Each side of a robot's wrist has a belt drive in a long oval recess. One cover design should close both sides. Positions are from the tilt axis, along the wrist (toward the elbow is minus) and across.

- Rim: an oval 160 mm wide, from −460 to +80 mm, 8 mm wide all round.
- A gasket between rim and cover is held at 2 mm by spacer rings.
- Seven M4 threads, in bosses just inside the rim and level with it: at −325, −190 and −62 mm, each 64 mm to both sides, and one at −445 mm on the centre line.
- Pulleys 51 mm across stand 8 mm above the cover's seat, at 0 and −275 mm on one side and at 0 and −375 mm on the other.
- Smooth outside, since the wrist works close to racks.
- Splash-tight; 800 a year.

The pulleys rise 8 mm into the cover, so a flat plate won't do. I make a shallow dish, 14 mm high with a 4 mm roof and 10 mm of room. That leaves 2 mm over the pulleys and keeps the wrist slim.

It is sand cast in A356 and milled on the sealing face. Both sides share the same rim and screws, so one pattern serves all 800. The inside is open along its whole length, and the second pulley may stand at −275 or −375 mm.

The sides lean 3° for the mould, and the outer edge is rounded to 9 mm so that it slides off a rack. Solid bosses round the screws carry the clamping force down to the spacer rings. They keep to the edge, clear of the belt. Countersunk M4 heads finish flush with the roof.

The model, in FreeCAD:

```python
"""Oval cover."""

import FreeCAD as App
import Part
from FreeCAD import Vector
import math


def grid(first, second):
    return [(a, b) for a in first for b in second]


CLEAR = 4.5  # ISO 273 medium, M4
CONE_HEAD = 2.24  # ISO 10642 head, in thread diameters
GASKET_SET = 2
FORK_R = 80
FORK_SPAN = 380
FORK_Y = 92
FORK_WALL = 8
OVAL_Y, OVAL_WALL = 108, 4
OVAL_LEVEL = OVAL_Y - FORK_Y - GASKET_SET
OVAL_M = 4
OVAL_SPOTS = grid((-325, -190, -62), (-64, 64)) + [(-445, 0)]
Z = Vector(0, 0, 1)


def oval(radius, height, taper, rounding):
    """A drafted oval block on the parting plane, with its top edge rounded."""
    top = radius - height * math.tan(math.radians(taper))
    left, right = Vector(-FORK_SPAN, 0, 0), Vector(0, 0, 0)
    profile = Part.makePolygon([
        Vector(-FORK_SPAN, -radius, 0),
        Vector(-FORK_SPAN, radius, 0),
        Vector(-FORK_SPAN, top, height),
        Vector(-FORK_SPAN, -top, height),
        Vector(-FORK_SPAN, -radius, 0),
    ])
    middle = Part.Face(profile).extrude(Vector(FORK_SPAN, 0, 0))
    ends = [
        Part.makeCone(radius, top, height, left, Z, 180).rotated(left, Z, 90),
        Part.makeCone(radius, top, height, right, Z, 180).rotated(right, Z, -90),
    ]
    block = middle.multiFuse(ends).removeSplitter()
    rim = [e for e in block.Edges if e.CenterOfMass.z > height - 0.01]
    return block.makeFillet(rounding, rim)


def oval_cover_skin():
    return oval(FORK_R, OVAL_LEVEL, 3, 9)


def oval_cover_room():
    room = oval(FORK_R - FORK_WALL + 1, OVAL_LEVEL - OVAL_WALL, 3, 3)
    posts = []
    for x, y in OVAL_SPOTS:
        # each post sits 4 mm outward of its screw, with its seam inside the wall
        outward = Vector(0, math.copysign(4, y), 0) if y else Vector(-4, 0, 0)
        base = Vector(x, y, -1) + outward
        angle = math.degrees(math.atan2(outward.y, outward.x))
        posts.append(Part.makeCone(10, 11, 17, base, Z).rotated(base, Z, angle))
    return room.cut(posts)


def oval_cuts():
    """Clearance holes and countersinks for the screws."""
    head = CONE_HEAD * OVAL_M / 2
    cuts = []
    for x, y in OVAL_SPOTS:
        drill = Part.makeCylinder(CLEAR / 2, OVAL_LEVEL, Vector(x, y, 0), Z)
        countersink = Part.makeCone(0, head + 1, head + 1, Vector(x, y, OVAL_LEVEL - head), Z)
        cuts += [drill, countersink]
    return cuts


cover = oval_cover_skin().cut(oval_cover_room())
for tool in oval_cuts():
    cover = cover.cut(tool)

result = cover
Part.show(result)
```
